Shelf clips in a storage cabinet hook into slotted strips on the side walls. Design the strip: eight per cabinet, 1600 a year, all alike. Two stand end to end at each of four places, in a chamber 1700 mm high, and the slot spacing must run on across the joint.

From the wall's inner face:

- The shelf's edge is 46 mm away. The clip needs the strip's face 16 mm short of that edge.
- A clip is 2 mm thick and has two hooks 50.8 mm apart. Each is 13 mm high, reaches 6 mm behind the face and fits sheet of 1 mm.
- Worst load per clip: 400 N down, 18.5 mm in front of the face, with the shelf slid 2 mm away from it. The clip's foot presses on the face 62 mm below its upper hook.
- Shelves must move in steps of 50 mm or less.
- 42 mm is free on either side of the strip's centreline, but only 30 mm towards the back at the upper right rear strip, where the gas valve sits.

Dry nitrogen, no corrosion to speak of, but no paint dust either.

The face has to stand 30 mm off the wall, with space behind it for hooks. A hat section does that in one piece: a 30 mm face, two 30 mm legs and 12 mm brims that lie on the wall for spot welding. Overall it takes 27 mm either side of centre, which clears the gas valve by 3 mm.

I cut slots every 25.4 mm, half the hook spacing, so a shelf moves in 25.4 mm steps. They are 14 x 2.5 mm, which gives the hooks 1 mm of height and 0.5 mm of width to enter. Between slots 11.4 mm of sheet remains.

The sheet is 1.0 mm 304 stainless, as the hooks require. With both hooks bearing, 400 N on 2 x 2 x 1 mm² is 100 MPa. The clip's tilt pulls on the upper hook with only 400 x 18.5 / 62 = 119 N.

Thirty-two slots take 812.8 mm. I make the strip 812 mm long, so two can be set with a 0.8 mm gap and keep the pitch. Slots are laser cut before bending.

The part in FreeCAD (millimetres):

```python
"""Slotted strip, lying along x: its face is z = 0 and its brims meet the wall at z = 30."""

import FreeCAD as App
import Part
from FreeCAD import Vector

SHEET = 1
BRIM = 12
HAT_W = 30
HAT_D = 30
UPRIGHT_L = 812
SLOT_W, SLOT_H, SLOT_PITCH, SLOT_COUNT = 2.5, 14, 25.4, 32

# Bend radii of the sheet
INNER_R = SHEET
OUTER_R = INNER_R + SHEET


def point(y, z):
    return Vector(-UPRIGHT_L / 2, y, z)


def line(start, end):
    return Part.LineSegment(start, end).toShape()


def bend(start, end, centre):
    """Quarter arc from start to end."""
    radius = (start - centre).Length
    middle = centre + (start + end - centre * 2).normalize() * radius
    return Part.Arc(start, middle, end).toShape()


# Half of the hat section, mirrored, along x
face_bend = point(HAT_W / 2 - OUTER_R, OUTER_R)
brim_bend = point(HAT_W / 2 + INNER_R, HAT_D - OUTER_R)

p = [
    point(0, 0),
    point(HAT_W / 2 - OUTER_R, 0),
    point(HAT_W / 2, OUTER_R),
    point(HAT_W / 2, HAT_D - SHEET - INNER_R),
    point(HAT_W / 2 + INNER_R, HAT_D - SHEET),
    point(HAT_W / 2 + BRIM, HAT_D - SHEET),
    point(HAT_W / 2 + BRIM, HAT_D),
    point(HAT_W / 2 - SHEET + OUTER_R, HAT_D),
    point(HAT_W / 2 - SHEET, HAT_D - OUTER_R),
    point(HAT_W / 2 - SHEET, SHEET + INNER_R),
    point(HAT_W / 2 - SHEET - INNER_R, SHEET),
    point(0, SHEET),
]
section = Part.Wire([
    line(p[0], p[1]),
    bend(p[1], p[2], face_bend),
    line(p[2], p[3]),
    bend(p[3], p[4], brim_bend),
    line(p[4], p[5]),
    line(p[5], p[6]),
    line(p[6], p[7]),
    bend(p[7], p[8], brim_bend),
    line(p[8], p[9]),
    bend(p[9], p[10], face_bend),
    line(p[10], p[11]),
    line(p[11], p[0]),
])
half = Part.Face(section).extrude(Vector(UPRIGHT_L, 0, 0))
hat = half.fuse(half.mirror(Vector(0, 0, 0), Vector(0, 1, 0))).removeSplitter()

slots = []
for i in range(SLOT_COUNT):
    x = (i - (SLOT_COUNT - 1) / 2) * SLOT_PITCH
    slots.append(Part.makeBox(SLOT_H, SLOT_W, SHEET, Vector(x - SLOT_H / 2, -SLOT_W / 2, 0)))

result = hat.cut(slots)
Part.show(result)
```
